Zero for this hollow motor shaft is the front face of its front bearing; two 8 × 16 × 5 mm bearings sit at 0 to 5 and 6.5 to 11.5 mm, and a magnet holder with a 7.97 mm bore is pressed on behind them up to 14.5 mm. In front, a rotor cup with a 10 mm bore must stop 2.8 mm ahead of zero and reaches 5.7 mm ahead, where a sun gear's end stop also lies; the gear's shank, 5.52 mm with a knurl of 5.58 mm at its root, goes in to 0.5 mm short of zero. The shaft passes 1.1 Nm from cup to gear at up to 4,800 rpm, and inside it a 2.5 mm shaft turns at another speed, in a 4.54 mm bush at 6 to 9 mm, with a 5.2 mm head from 9.3 mm back. 1,500 a year.

Cup and gear are both fixed at the nose, so the torque crosses only a short, thick piece: 10 mm outside and 5.5 mm inside, at 6 MPa. The rest just has to run true. I turn it from 42CrMo4 and grind the seats.

The nose centres the cup on 1.7 mm ground to 10.02 mm and drives it by 1.2 mm of knurl at 10.08 mm. A 13 mm collar is the stop. A 10 mm shoulder meets the front bearing's inner ring, and from there one diameter, 8.005 mm, serves both bearings and the magnet holder.

The bore steps from 5.5 mm for the gear to 3.2 mm, then to 4.5 mm for the bush, whose front end rests on that shoulder. At the rear it opens to 6 mm, which leaves 0.4 mm round the turning head and a wall of 1 mm.

The model, in CadQuery:

```python
"""Rotor shaft. The cup is pressed on its nose, over a ground pilot and a knurl, up to the collar.

Z is the axis and grows toward the rear; the brief's zero, the front face of the front bearing, lies at z = 34.7.
"""

from math import hypot
import cadquery as cq

PRESS = 0.02
KNURL = 0.08  # over the ridges of a straight knurl
SEAT = 0.005  # k5 seats of the bearings
LEAD = 0.3  # lead-in chamfer
EDGE = 0.2  # broken edge
SHANK_D = 5.5
SHANK_END = 34.2
CUP_FLOOR = 31.9
NOSE_D, NOSE_Z, NOSE_KNURL, COLLAR_D, COLLAR_END = 10, 29, 1.2, 13, 33.4
BALL_BORE = 8
BALL_SHOULDER = 10
FRONT_BALL_Z = 34.7
SHAFT_END, SHAFT_BORE, SHAFT_MOUTH_D, SHAFT_MOUTH_Z = 49, 3.2, 6, 43.7
BUSH_D = 4.5
BUSH_L = 3


def corners(outline):
    """The (radius, z) corners of a turned outline, with its chamfers."""
    points, out = [(row[0] / 2, row[1]) for row in outline], []
    for k, (row, (r, z)) in enumerate(zip(outline, points)):
        if len(row) == 2:
            out.append((r, z))
            continue
        for r1, z1 in (points[k - 1], points[(k + 1) % len(points)]):
            share = row[2] / hypot(r1 - r, z1 - z)
            out.append((r + (r1 - r) * share, z + (z1 - z) * share))
    return out


BUSH_Z, NOSE_PILOT_END = SHAFT_MOUTH_Z - BUSH_L, CUP_FLOOR - NOSE_KNURL
ROTOR_SHAFT = [(SHANK_D, NOSE_Z, LEAD), (NOSE_D + PRESS, NOSE_Z, EDGE), (NOSE_D + PRESS, NOSE_PILOT_END), (NOSE_D + KNURL, NOSE_PILOT_END),
               (NOSE_D + KNURL, CUP_FLOOR), (COLLAR_D, CUP_FLOOR), (COLLAR_D, COLLAR_END, LEAD),
               (BALL_SHOULDER, COLLAR_END), (BALL_SHOULDER, FRONT_BALL_Z), (BALL_BORE + SEAT, FRONT_BALL_Z), (BALL_BORE + SEAT, SHAFT_END, LEAD),
               (SHAFT_MOUTH_D, SHAFT_END), (SHAFT_MOUTH_D, SHAFT_MOUTH_Z), (BUSH_D, SHAFT_MOUTH_Z, LEAD), (BUSH_D, BUSH_Z), (SHAFT_BORE, BUSH_Z),
               (SHAFT_BORE, SHANK_END + 0.5), (SHANK_D, SHANK_END + 0.5)]

result = (
    cq.Workplane("XZ")
    .polyline(corners(ROTOR_SHAFT))
    .close()
    .revolve(360, (0, 0, 0), (0, 1, 0))
)
```
